- Hinge for a cam lever on a plastic hose cap; the lever turns through 119° at each use.
- Datum: the outer face of the first ear. The ears, in glass-filled polypropylene, run from 0 to 8.7 mm and from 21.3 to 30 mm.
- Both ears have 5.5 mm holes, opened to 5.9 mm at the outer faces.
- The lever is 12 mm wide, centred between the ears, with a 5.6 mm hole.
- Must not stand proud of either ear, turn or work out.
- Carries 1,450 N across its axis from the lever, shared by the ears.
- Rain, fertiliser and mild chemicals.
- Needed: 100,000 a year, fitted by one push from one side.

The pin sees 725 N at each ear. At 5.45 mm diameter that is 31 MPa in shear. Bending is the harder case: 725 N x 3.3 to 6.2 mm / 15.9 mm³ = 150 to 280 MPa, depending on how deep in the ear the load is taken. Annealed 304 yields at about 230 MPa, so the pin is cold headed from drawn 304 wire with a yield of at least 450 MPa. It needs no hardening and keeps its rust resistance.

The shank slips through both ears with 0.05 mm of play, so it doesn't wedge the plastic apart. Only the last 6 mm grips. There 16 rolled teeth stand at 5.75 mm and bite 0.125 mm a side, after a 1 mm ramp. Their grooves go down to 5.15 mm and take the plastic that is pushed aside.

A chamfered nose leads the way in, and the 30 mm length ends flush.

CAD program (CadQuery, mm):

```python
"""Pivot pin, with its nose at z = 0. The brief counts the other way: the knurled end, z = 30, lies at the outer face of the first ear, where the pin enters."""

import math

import cadquery as cq

EAR_Y = 15
PIN_HOLE = 5.5
PIN_D, PIN_L, PIN_LEAD = PIN_HOLE - 0.05, 2 * EAR_Y, 0.5
KNURL_D, KNURL_TEETH = 5.75, 16
KNURL_L, KNURL_LEAD, KNURL_ROOT, KNURL_TIP = 6, 1, 5.15, 5.8  # the teeth are rolled to just short of a sharp tip

start = PIN_L - KNURL_L

# Shank with a nose, and a ramp up to the knurl
pin = (
    cq.Workplane("XZ")
    .polyline([
        (0, 0), ((PIN_D - PIN_LEAD) / 2, 0), (PIN_D / 2, PIN_LEAD), (PIN_D / 2, start),
        (KNURL_D / 2, start + KNURL_LEAD), (KNURL_D / 2, PIN_L), (0, PIN_L),
    ])
    .close()
    .revolve(360, (0, 0, 0), (0, 1, 0))
)

# The knurl's grooves
star = [
    (d / 2 * math.cos(k * math.pi / KNURL_TEETH), d / 2 * math.sin(k * math.pi / KNURL_TEETH))
    for k, d in enumerate([KNURL_ROOT, KNURL_TIP] * KNURL_TEETH)
]
grooves = (
    cq.Workplane("XY", origin=(0, 0, start))
    .circle(KNURL_D)
    .polyline(star)
    .close()
    .extrude(KNURL_L)
)

result = pin.cut(grooves)
```
